- Turns the voice coil's force into sound in a 5 inch outdoor woofer, and is part of the cabinet's barrier against rain and jets.
- Datum: front face of the basket's flange, z rearward.
- Coil former: 25.7 mm across. The spider's collar is glued on it from z = 21.5 rearward.
- Surround: its inner lip lies on the cone's front from 44.5 mm radius (z = 2.2) outward, at a slope of 26 degrees.
- Dust cap: glued on the front at 19 mm radius, z = 14.5.
- Motion: 2.5 mm each way at 100 Hz, so (2 x 3.14 x 100)^2 x 0.0025 = 990 m/s2.
- Mass costs loudness.
- 20,000 a year.

Water rules out plain paper, and low mass rules out a thick wall. Polypropylene sheet 0.3 mm thick is waterproof and light: about 7,400 mm2 of it weighs 2.0 g. At 990 m/s2 it needs only 2.0 N to move it.

Both glue lines on the front lie on one straight slope of 26 degrees, so I keep the wall straight between them and down to the neck. A cone carries the coil's push as force along its skin, which suits so thin a sheet.

The neck is 25.8 mm inside, which leaves 0.05 mm all round for glue. It lies about 1.4 mm along the former and ends at z = 19.5, clear of the spider's collar. The rim is cut at 46.9 mm radius, which gives the surround a 2.4 mm lap.

The cone is thermoformed over a raised tool, then trimmed at rim and neck. Polypropylene bonds poorly, so the glue lines are primed.

CAD program (CadQuery, mm):

```python
"""Cone."""

import math

import cadquery as cq

NECK_R = 12.9
CONE_T = 0.3
CONE, CONE_RIM_Z = [(49, 0), (NECK_R, 17.5), (NECK_R, 19.5)], 1
BEND_R = 1

(foot_r, foot_z), (_, bend_z), (_, top_z) = CONE
slope = math.atan2(bend_z - foot_z, foot_r - NECK_R)
rim_r = foot_r - (CONE_RIM_Z - foot_z) / math.tan(slope)

# Centre of the bend between cone and neck
centre_r = NECK_R + BEND_R
centre_z = bend_z + BEND_R * math.tan((math.pi / 2 - slope) / 2)


def bend_start(radius):
    """Where the cone's straight flank meets the bend, in (r, z)."""
    return (
        centre_r - radius * math.sin(slope),
        centre_z - radius * math.cos(slope),
    )


result = (
    cq.Workplane("XZ")
    .moveTo(rim_r, CONE_RIM_Z)
    .lineTo(*bend_start(BEND_R))
    .tangentArcPoint((NECK_R, centre_z), relative=False)
    .lineTo(NECK_R, top_z)
    .lineTo(NECK_R + CONE_T, top_z)
    .lineTo(NECK_R + CONE_T, centre_z)
    .tangentArcPoint(bend_start(BEND_R - CONE_T), relative=False)
    .lineTo(rim_r + CONE_T / math.sin(slope), CONE_RIM_Z)
    .close()
    .revolve(360, (0, 0, 0), (0, 1, 0))
)
```
